- Leads an air hose along a robot's forearm, so that it doesn't whip or rub.
- Datum: the face of a 6 mm steel bracket, with two M6 threads 48 apart.
- Hose: 16 mm outside. It runs square to the line of the threads, midway between them, and must be free to slide.
- The hose comes from a coupling on the same bracket, whose port is 15 above the face.
- Load: hose pull and shaking; no pressure.
- Grinding dust and splashes.
- Each robot has two; 1,600 a year.

A plain block with one round-mouthed hole does this. It is milled from 6061-T6 flat bar, which doesn't rust and is light on the moving arm.

The hole is 16.5 mm, so the hose slides with 0.5 mm of play. Its axis lies 14.5 mm above the bracket, level with the coupling's port to within half a millimetre. That sets the height at 29 mm, with 6.25 mm of wall above and below the hole.

The block is 56 mm long. Between the rounded mouths that leaves 50 mm of straight hole, about three hose diameters, so it guides the hose's direction as well as its place. Across, it measures 72 mm. The two 6.6 screw holes pass down beside the hose and keep 12.4 mm of metal to its hole. The upright corners have a 5 mm radius.

Sharp mouths would cut into the hose as it slides and shakes. Both mouths therefore have a smooth 3 mm radius, which still leaves 3.25 mm of wall at the end faces.

The part in CadQuery (millimetres):

```python
"""Hose guide."""

import cadquery as cq

CLEAR = {3: 3.4, 4: 4.5, 5: 5.5, 6: 6.6, 8: 9, 10: 11, 12: 13.5, 16: 17.5, 24: 26}

GUIDE_SIZE = (56, 72, 29)
GUIDE_BOLTS = ((0, -24), (0, 24))
GUIDE_MOUTH = 3  # radius of the hose hole's mouths, so that they don't cut the hose

piece = (
    cq.Workplane("XY")
    .box(*GUIDE_SIZE, centered=(True, True, False))
    .edges("|Z")
    .fillet(5)
)

# Screws
piece = piece.faces(">Z").workplane().pushPoints(GUIDE_BOLTS).hole(CLEAR[6])

# Hose
piece = piece.faces(">X").workplane(centerOption="CenterOfBoundBox").hole(16.5)
piece = piece.faces("<X or >X").edges("%CIRCLE").fillet(GUIDE_MOUTH)

result = piece
```
